A drive cage must be earthed to the roof of the chassis tunnel that it slides into. The part sits under a 1 mm steel rail; take the rail's underside as z = 0. The rail has two openings, centred 16 mm apart, which start at y = 0 and run 17 mm back, narrowing from 7.8 to 6.4 mm. Ahead of them 5.5 mm of flat underside is free for fixing. The tunnel's roof lies at z = 2.5 and arrives from the back as the cage is pushed in. In handling, the contacts can be pressed down as far as z = 2.0 and must spring back. Indoor air; three in each cage, so 60,000 a year.

Contact needs a spring that stands above z = 2.5 yet survives being pushed to 2.0. Two fingers rise 3 mm over 13 mm to a rounded crest at 2.9, so the roof presses them 0.4 mm, with about 1 N each.

The worst case is 0.9 mm. In 0.3 mm sheet that strains the root by 3 x 0.3 x 0.9 / (2 x 13²) = 0.24%, or roughly 450 MPa, which spring-temper 301 stainless bears without setting. Ordinary 1 mm steel would strain 0.8% and stay bent.

The tips turn down 1.5 mm beyond the crest, so the incoming roof edge meets a ramp. Fingers taper from 5 mm at the root, which spreads the bending, and clear the openings by 1.4 mm a side. Both grow from one spine, 24 x 5.3 mm, that is spot welded under the rail. A small progressive die makes the piece, with its bends across the grain.

The model, in FreeCAD:

```python
"""Finger strip."""

import FreeCAD as App
import Part
from FreeCAD import Vector

T, R = 1, 1  # the rail's thickness and inside radius; the strip is FINGER_T thick, its bends 1.35 inside
MID = T / 2
SIDES = (-1, 1)
FINGER_X = 8
FINGER_L = 13.5
FINGER_ROOT = 5
FINGER_TIP = 3.6
FINGER_RISE = 3
FINGER_T, FINGER_LEAD, SPINE_W, SPINE_D = 0.3, (2.5, -1.5), 24, 5.3  # tips turned down, spine under the rail


def folded(points, length, thickness=T):
    """Sheet whose middle follows the points, with a bend at each corner."""
    path = [Vector(-length / 2, y, z) for y, z in points]
    normals = [Vector(0, a.z - b.z, b.y - a.y).normalize() for a, b in zip(path, path[1:])]
    mitres = [(m + n) * (1 / (1 + m.dot(n))) for m, n in zip(normals, normals[1:])]
    offsets = [n * (thickness / 2) for n in [normals[0], *mitres, normals[-1]]]
    left = [p + d for p, d in zip(path, offsets)]
    right = [p - d for p, d in zip(path, offsets)]

    outline = Part.makePolygon(left + right[::-1] + left[:1])
    sheet = Part.Face(outline).extrude(Vector(length, 0, 0))
    for i in range(1, len(path) - 1):
        turns_left = normals[i - 1].cross(normals[i]).x > 0
        inner, outer = (left[i], right[i]) if turns_left else (right[i], left[i])
        for corner, out in ((outer, thickness / 2), (inner, -thickness / 2)):
            middle = corner + Vector(length / 2, 0, 0)
            nearest = min(sheet.Edges, key=lambda e: e.CenterOfMass.distanceToPoint(middle))
            sheet = sheet.makeFillet(R + MID + out, [nearest])
    return sheet


root = (MID, -FINGER_T / 2)
crest = (FINGER_L, root[1] + FINGER_RISE)
lead_end = (crest[0] + FINGER_LEAD[0], crest[1] + FINGER_LEAD[1])

end = FINGER_L + FINGER_LEAD[0] + T
corners = [(-FINGER_ROOT / 2, 0), (FINGER_ROOT / 2, 0), (FINGER_TIP / 2, end), (-FINGER_TIP / 2, end)]
finger_wire = Part.makePolygon([Vector(x, y, -2 * FINGER_RISE) for x, y in corners + corners[:1]])
finger_outline = Part.Face(finger_wire).extrude(Vector(0, 0, 4 * FINGER_RISE))
finger = folded([(0, root[1]), root, crest, lead_end], FINGER_ROOT, FINGER_T).common(finger_outline)

strip = Part.makeBox(SPINE_W, SPINE_D, FINGER_T, Vector(-SPINE_W / 2, -SPINE_D, -FINGER_T))
for side in SIDES:
    strip = strip.fuse(finger.translated(Vector(side * FINGER_X, 0, 0)))

result = strip.removeSplitter()
Part.show(result)
```
